A guide robot's laser scanner hangs head down through a hole in its floor deck. This part holds the scanner, and a small computer beside it.

Datum: the scanner's axis on the deck's top; x along the robot's travel, y toward the rear.
- Scanner: 50 × 50 mm, 160 g, base at z = 43, hanging below it; two M3 threads in the base at (20, 20) and (−20, −20). Its cable leaves at one x side.
- Deck: M3 threads at x = ±22, y = ±34.5.
- Computer: on the front, on four press-in standoffs for 4.2 mm holes at x = ±29, z = 10.5 and 33.5.
- An arch in a plate crosses over the part at y = 6 to 12: 70 mm wide, 48 mm high.
- The battery's housing starts at y = 39.5.
- A crash into the rail's buffer pushes the scanner along x with 28 N.
- Ten a year.

A hat section does all of this with one strip and four bends: a top for the scanner, two walls, two feet. I cut it from 2 mm 5052, which takes a 2 mm inner radius without cracking.

The walls stand 54.5 mm apart, 2.25 mm clear of the scanner on each side. They run along x, so the 28 N of a crash goes into them edgewise and not across their thin way. The ends stay open, which lets the cable out. At 66 mm wide and 45 mm high the hat passes under the arch with 2 mm at each side and 3 above. The feet reach y = ±39, just short of the battery.

The bends set the distance between the walls. The two upper ones leave 50.5 mm of flat under the top, and the scanner's base is 50 mm wide, so it lies flat. Walls 53 mm apart would leave only 49 mm, and the base's edges would ride up on the bends by 0.06 mm.

The front wall doubles as the computer's mounting plate, which saves a second bracket. For that it is 70 mm wide between its bends: a press-in standoff for a 4.2 mm hole needs about 6 mm from its centre to the sheet's edge, and has 6. In a wall of 66 mm it would have 4, so the edge would bulge and the standoff lose grip. This wall stands in front of the arch, so it can be wider, and the rest of the hat keeps its 66 mm. All the holes are drilled after bending, because the scanner, computer and deck patterns lie on different faces and would otherwise collect the bends' errors.

The part in build123d (millimetres):

```python
"""Scanner bracket."""

from build123d import *

DECK_T = 3
LOWER_DECK = -86
LOWER_TOP = LOWER_DECK + DECK_T
SHEET_T = 2
SHEET_R = 2
SCANNER_Y = -22
SCANNER_TOP = -40
SCANNER_SCREW = 20
HAT_W, HAT_SPAN, HAT_FOOT, HAT_SCREW_X, HAT_SCREW_OUT = 66, 54.5, 9.75, 22, 5.25  # the span leaves 50.5 of flat for the scanner's base
HAT_FRONT_W = 70  # the standoffs need 6 from their centres to the wall's ends
COMPUTER_Z = -61
COMPUTER_HOLES = (58, 23)
CLEAR = {2: 2.4, 2.5: 2.9, 3: 3.4, 4: 4.5, 5: 5.5, 8: 9}
DOWN = (Align.CENTER, Align.CENTER, Align.MAX)
Y = Vector(0, 1, 0)
SIDES = (-1, 1)


def at(point, way, x_way=None):
    """A place with its z axis along way."""
    return Plane(origin=point, x_dir=x_way, z_dir=way).location


def drill(d, depth):
    """A hole down from each current place."""
    Cylinder(d / 2, depth, align=DOWN, mode=Mode.SUBTRACT)


def bent_strip(plane, corners, t, r):
    """The section of a bent sheet: corners is its closed outline, and each corner that is bent carries a mark, inner or outer."""
    with BuildSketch(plane) as strip:
        Polygon(*[c[:2] for c in corners], align=None)
        for c in corners:
            if len(c) > 2:
                fillet(strip.vertices().sort_by_distance((c[0], c[1], 0))[0], r + t * (c[2] == "outer"))
    return strip.sketch


HAT_SCREWS = [(s * HAT_SCREW_X, SCANNER_Y + t * (HAT_SPAN / 2 + SHEET_T + HAT_SCREW_OUT)) for s in SIDES for t in SIDES]
COMPUTER_SCREWS = [(s * COMPUTER_HOLES[0] / 2, COMPUTER_Z + t * COMPUTER_HOLES[1] / 2) for s in SIDES for t in SIDES]
HAT_H = SCANNER_TOP - LOWER_TOP

inner, outer, top = HAT_SPAN / 2, HAT_SPAN / 2 + SHEET_T, HAT_H + SHEET_T
half = [(inner, HAT_H, "inner"), (inner, 0, "outer"), (outer + HAT_FOOT, 0), (outer + HAT_FOOT, SHEET_T), (outer, SHEET_T, "inner"), (outer, top, "outer")]
with BuildPart() as hat:
    extrude(bent_strip(Plane.YZ, half + [(-c[0], *c[1:]) for c in reversed(half)], SHEET_T, SHEET_R), HAT_W / 2, both=True)
    with Locations((0, -outer, SHEET_T + SHEET_R)):  # the front wall is wider between its bends
        Box(HAT_FRONT_W, SHEET_T, top - 2 * (SHEET_T + SHEET_R), align=(Align.CENTER, Align.MIN, Align.MIN))
    with Locations(*[(x, y - SCANNER_Y, SHEET_T) for x, y in HAT_SCREWS], *[(s * SCANNER_SCREW, s * SCANNER_SCREW, top) for s in SIDES]):
        drill(CLEAR[3], SHEET_T)
    with Locations([at((x, -outer, z - LOWER_TOP), -Y) for x, z in COMPUTER_SCREWS]):
        drill(4.2, SHEET_T)

result = hat.part
```
